House the circuit board that runs a spraying drone's pumps, on the tank's rear wall amid pesticide and hosing. With z from the lid's joint and x, y from the middle, the board is 47 by 77 mm, lies from z 5.4 to 7 and has 2.9 mm screws at (-16, -31) and (16, 3). Four sealed plugs enter from above: supply at (-12, 25), pumps at (12, 25) and (12, -22), float at (-12, 2). Each has an octagonal rubber nose 15.8 mm across flats, a 19.6 mm flange that must stand 14 mm over the board, and 2.2 mm screws at ±(7.3, 7.3); key notches lie at 0, 135, 135 and 90 degrees in that order. The lid has 2.9 mm screws at (±29.5, ±22) and a gasket ring 54 by 84 mm, 2.1 wide. M5 threads in the tank at (0, ±50) may shift by 0.8 mm; 5,000 a year.

Board and plugs fix the height: 7 mm to the board's top plus 14 mm puts the roof at 21 mm. The case is a box of 54 by 84 mm, open below, with 2 mm walls at the gasket and a 2.5 mm roof. One pull of the mould forms it, in glass-filled nylon, which keeps the rim stiff on the gasket.

The plug holes are octagons of 15 mm, so each rubber nose is squeezed by 0.4 mm a side and seals. A rib in each hole, 2 mm wide, matches its plug's notch. It guides the hand, though rubber could be forced past it.

Two pillars hang from the roof to hold the board, and small posts under it give the plug screws 5 mm of depth. The lid's screws go into bosses outside the walls, so they can't leak. Holes of 6.8 mm in the end lugs leave M5 screws 0.9 mm a side for the tank's shift. A raised square fills the unused fourth corner.

CAD program (FreeCAD, mm):

```python
"""Spray hub case."""

from math import cos, radians, sin, tan
import FreeCAD as App
import Part
from FreeCAD import Vector

BOARD_T = 1.6
PLUG_SEAT = 14
PLUG_AF = 15
PLUG_SCREWS = [(7.3, 7.3), (-7.3, -7.3)]
HUB_BOARD_Z = 5.4
HUB_H = HUB_BOARD_Z + BOARD_T + PLUG_SEAT
POWER, SIGNAL, FEED, SENSOR, FLOAT, PUMP = "Plug", "Signal plug", "Feed plug", "Sensor plug", "Float plug", "Pump plug"
PLUG_KEYS = {POWER: 0, SIGNAL: 90, FEED: 135, SENSOR: 270, FLOAT: 90, PUMP: 135}
SPRAY_LID_SCREWS = [(x, y) for x in (-29.5, 29.5) for y in (-22, 22)]
SPRAY_HUB_PANEL = (-12, -22)
INSERT_CLEAR = 6.8
SPRAY_HUB = ((54, 84), [(-12, 25), (12, 25), (-12, 2), (12, -22)], [(0, -50), (0, 50)], INSERT_CLEAR, [(-16, -31), (16, 3)], [POWER, PUMP, FLOAT, PUMP])


def polar(r, angle, about=(0, 0)):
    return about[0] + r * cos(radians(angle)), about[1] + r * sin(radians(angle))


def rect(w, h, r, z, at=(0, 0)):
    """Wire of a rectangle with rounded corners, centred on at."""
    x, y = w / 2 - r, h / 2 - r
    corners = []
    for cx, cy, angle in [(x, y, 0), (-x, y, 90), (-x, -y, 180), (x, -y, 270)]:
        centre = (at[0] + cx, at[1] + cy)
        corners.append([Vector(*polar(r, angle + a, centre), z) for a in (0, 45, 90)])
    edges = []
    for i, points in enumerate(corners):
        edges.append(Part.Arc(*points).toShape())
        edges.append(Part.LineSegment(points[2], corners[(i + 1) % 4][0]).toShape())
    return Part.Wire(edges)


def rect_pad(w, h, r, start, end, at=(0, 0), draft=0):
    """Rounded block from start to end; with draft it narrows on the way."""
    if not draft:
        return Part.Face(rect(w, h, r, start, at)).extrude(Vector(0, 0, end - start))
    inset = abs(end - start) * tan(radians(draft))
    top = rect(w - 2 * inset, h - 2 * inset, r - inset, end, at)
    return Part.makeLoft([rect(w, h, r, start, at), top], True, True)


def disc_pads(d, at, start, end, draft=0):
    """Round posts from start to end; with draft they narrow on the way."""
    height = abs(end - start)
    way = Vector(0, 0, 1 if end > start else -1)
    if not draft:
        return [Part.makeCylinder(d / 2, height, Vector(x, y, start), way) for x, y in at]
    tip = d / 2 - height * tan(radians(draft))
    return [Part.makeCone(d / 2, tip, height, Vector(x, y, start), way) for x, y in at]


def hub_outline(size, lugs, hole, height):
    plate = rect_pad(*size, 4, 0, height)
    tabs = []
    for x, y in lugs:
        end = y + (hole / 2 + 2.6) * (1 if y > 0 else -1)
        tabs.append(rect_pad(hole + 5.2, abs(end), hole / 2 + 2.4, 0, height, (x, end / 2)))
    return plate.fuse(tabs).removeSplitter()


def socket_hole(at, kind, start, end):
    corner = PLUG_AF / 2 / cos(radians(22.5))
    points = [Vector(*polar(corner, 22.5 + 45 * k), start) for k in range(9)]
    octagon = Part.Face(Part.makePolygon(points)).extrude(Vector(0, 0, end - start))
    key = Part.makeBox(2.4, 2, end - start, Vector(PLUG_AF / 2 - 1.2, -1, start))
    key.rotate(Vector(0, 0, 0), Vector(0, 0, 1), PLUG_KEYS[kind])
    return octagon.cut(key).translated(Vector(*at, 0))


def plug_screws(sockets):
    return [(x + u, y + v) for x, y in sockets for u, v in PLUG_SCREWS]


def hub_case(size, sockets, lugs, hole, screws, plugs):
    p = hub_outline(size, lugs, hole, 2.5)
    p = p.fuse(rect_pad(*size, 4, 2.5, HUB_H, draft=1))
    p = p.cut(rect_pad(size[0] - 4, size[1] - 4, 2, 0, HUB_H - 2.5, draft=1))
    p = p.fuse(disc_pads(6.4, screws, HUB_H - 2.5, HUB_BOARD_Z + BOARD_T, draft=1))
    p = p.cut(disc_pads(2.3, screws, HUB_BOARD_Z, HUB_H - 5))
    p = p.fuse(disc_pads(4.6, plug_screws(sockets), HUB_H - 2.5, HUB_H - 6.5, draft=1))
    p = p.cut(disc_pads(1.75, plug_screws(sockets), HUB_H, HUB_H - 5.2))
    p = p.cut([socket_hole(at, kind, HUB_H - 2.5, HUB_H) for at, kind in zip(sockets, plugs)])
    p = p.cut(disc_pads(hole, lugs, 0, 2.5))
    return p.removeSplitter()


p = hub_case(*SPRAY_HUB)
p = p.fuse(disc_pads(7, SPRAY_LID_SCREWS, 0, 10, draft=1))
p = p.cut(disc_pads(2.3, SPRAY_LID_SCREWS, 0, 8))
p = p.fuse(rect_pad(18, 18, 1.5, HUB_H, HUB_H + 0.6, SPRAY_HUB_PANEL))  # blank in a spare socket's place
p = p.cut(disc_pads(2, [polar(9, 45 + 90 * k, SPRAY_HUB_PANEL) for k in range(4)], HUB_H + 0.6, HUB_H - 0.4))

result = p.removeSplitter()
Part.show(result)
```
